A washer's filter slides down by hand over the flat front of a pump cover and is held there by two of these guides, one on each side, 40,000 a year. From the filter's upright centreline, its 0.8 mm thick brim lies flat on the 0.8 mm steel cover and is free for a guide from 41.4 mm out to its edge at 48 mm; the brim is 102 mm tall, and the cover is flat out to 77 mm. A squeezed foam pad pushes the filter outward with a few newtons, everything is painted 0.08 mm thick, and the filter must go in without being aimed, under degreaser.

Each guide is a strip of 0.8 mm steel DC01 with a stepped lip, stamped and spot-welded to the cover through a flat foot about 10 mm wide.

The lip stands 1.4 mm off the cover. The brim takes 0.8 mm and four coats of paint 0.32 mm, so nearly 0.3 mm of play is left, and the foam takes that up. With its edge 43 mm from the centreline, the lip overlaps the brim by 5 mm, and the brim can shift at least 1 mm sideways before it meets the step.

The gripping length is 70 mm, enough to keep a 102 mm brim straight. At both ends the lip runs on into a flare, 10 mm long and raised by 25°, that catches the brim and leads it in. Only one end needs it, but with two the same piece fits left and right.

CAD program (CadQuery, mm):

```python
"""Filter guide."""

from math import cos, radians, sin, tan
import cadquery as cq

THIN = 0.8
TIP_R = 3
RELIEF = 2
GUIDE_L = 70
GUIDE_W = 19
GUIDE_LIP = 6
GUIDE_RISE = 1.4
GUIDE_SLOPE = 30
FLARE_L, FLARE_W, FLARE_R, FLARE_ANGLE = 10, 4.5, 1.5, 25

near = cq.selectors.NearestToPointSelector

low, high, run = THIN / 2, THIN / 2 + GUIDE_RISE, GUIDE_RISE / tan(radians(GUIDE_SLOPE))
knee = GUIDE_L / 2 + RELIEF
top, under = high + THIN / 2, high - THIN / 2  # the lip's two faces

# the lip's free edge lies on x = 0, the foot on z = 0
miter = THIN / 2 * tan(radians(GUIDE_SLOPE / 2))
lip_top, lip_under = (GUIDE_LIP + miter, top), (GUIDE_LIP - miter, under)
foot_top, foot_under = (GUIDE_LIP + run + miter, THIN), (GUIDE_LIP + run - miter, 0)
guide = (
    cq.Workplane("XZ")
    .polyline([(0, under), (0, top), lip_top, foot_top, (GUIDE_W, THIN), (GUIDE_W, 0), foot_under, lip_under])
    .close()
    .extrude(GUIDE_L / 2, both=True)
    .edges(near((lip_under[0], 0, lip_under[1])) + near((foot_top[0], 0, foot_top[1])))
    .fillet(THIN)
    .edges(near((lip_top[0], 0, lip_top[1])) + near((foot_under[0], 0, foot_under[1])))
    .fillet(2 * THIN)
    .edges("|Z")
    .edges(">X")
    .fillet(TIP_R)
)

# the lip's ends are flared to lead the filter in
angle = radians(FLARE_ANGLE)
miter = THIN / 2 * tan(angle / 2)
tip_y, tip_z = knee + FLARE_L * cos(angle), high + FLARE_L * sin(angle)
dy, dz = THIN / 2 * sin(angle), THIN / 2 * cos(angle)
flare = (
    cq.Workplane("YZ")
    .polyline([
        (0, under),
        (knee + miter, under),
        (tip_y + dy, tip_z - dz),
        (tip_y - dy, tip_z + dz),
        (knee - miter, top),
        (0, top),
    ])
    .close()
    .extrude(FLARE_W)
    .edges(near((FLARE_W / 2, knee - miter, top)))
    .fillet(THIN)
    .edges(near((FLARE_W / 2, knee + miter, under)))
    .fillet(2 * THIN)
    .edges(near((0, tip_y, tip_z)) + near((FLARE_W, tip_y, tip_z)))
    .fillet(FLARE_R)
    .mirror("XZ", union=True)
)

result = guide.union(flare)
```
